On a delivery robot's front axle, each wheel carrier turns about an upright kingpin, and something must end its inward turn before the linkage is overdriven. Steering uses 35°, and the stop should come by 38°. The axle is a steel tube whose flat rear face lies 15 mm behind the kingpin's axis and ends 15 mm outboard of it. The carrier has a flat upright web, 40 mm wide, whose inner face stands 24 mm outboard of the axis when the wheel is straight, and it turns with the wheel. A kerb hit of 2.2 kN acts 60 mm from the kingpin. Two per robot, 50 a year.

The rear edge of the carrier's web swings in behind the axle as the wheel turns, so a small flat plate welded to the axle's rear face can meet it. I cut it by laser from 6 mm S355, which welds to the axle.

Its nose is cut at 37°, so the web lands flat on it, from 13 mm off the web's middle out to the web's edge at 20. The hit makes 132 N m about the kingpin. At a mean lever of 16.5 mm that is 8 kN on a 7 x 6 mm patch: 190 MPa, against a yield of 355. A corner touching a flat would dent.

The foot is 36 mm long and reaches 25 mm inboard of the kingpin. That puts its middle almost in line with the web's push, so the weld sees shear and pressure but hardly any bending: 6.4 kN over a fillet of 2 mm throat along each side, 144 mm² in all, is 44 MPa of shear.

The part in build123d (millimetres):

```python
"""Lock stop. On the back of the beam, about the kingpin; the knuckle's web lies flat on its nose."""

import math
from build123d import *

STOP_LOCK = 37
STOP_T = 6
BEAM_W = 30
KNUCKLE_WEB = 24


def level(z):
    """The x-y plane at a height."""
    return Plane.XY.offset(z)


def outline(*corners):
    """A face through corners (x, y), or (x, y, r) where they are rounded."""
    points, ends = [Vector(c[0], c[1]) for c in corners], []
    for k, corner in enumerate(corners):
        at = points[k]
        back, on = (points[k - 1] - at).normalized(), (points[(k + 1) % len(points)] - at).normalized()
        r, half = corner[2] if len(corner) > 2 else 0, math.radians(back.get_angle(on)) / 2
        ends.append((at + back * (r / math.tan(half)), at + (back + on).normalized() * (r / math.sin(half) - r), at + on * (r / math.tan(half))) if r else (at,))
    edges = []
    for k, end in enumerate(ends):
        if len(end) == 3:
            edges.append(Edge.make_three_point_arc(*end))
        if (ends[(k + 1) % len(ends)][0] - end[-1]).length > 1e-6:
            edges.append(Edge.make_line(end[-1], ends[(k + 1) % len(ends)][0]))
    return Face(Wire(edges))


def prism(plane, face, amount, mode=Mode.ADD):
    extrude(plane * face, abs(amount), dir=plane.z_dir * math.copysign(1, amount), mode=mode)


near, far = [tuple(Vector(x, KNUCKLE_WEB).rotate(Axis.Z, STOP_LOCK))[:2] for x in (-13, -22)]
with BuildPart() as stop:
    prism(level(-STOP_T / 2), outline((-BEAM_W / 2, -25), (-BEAM_W / 2, near[1]), near, far, (far[0], -8, 5)), STOP_T)

result = stop.part
```
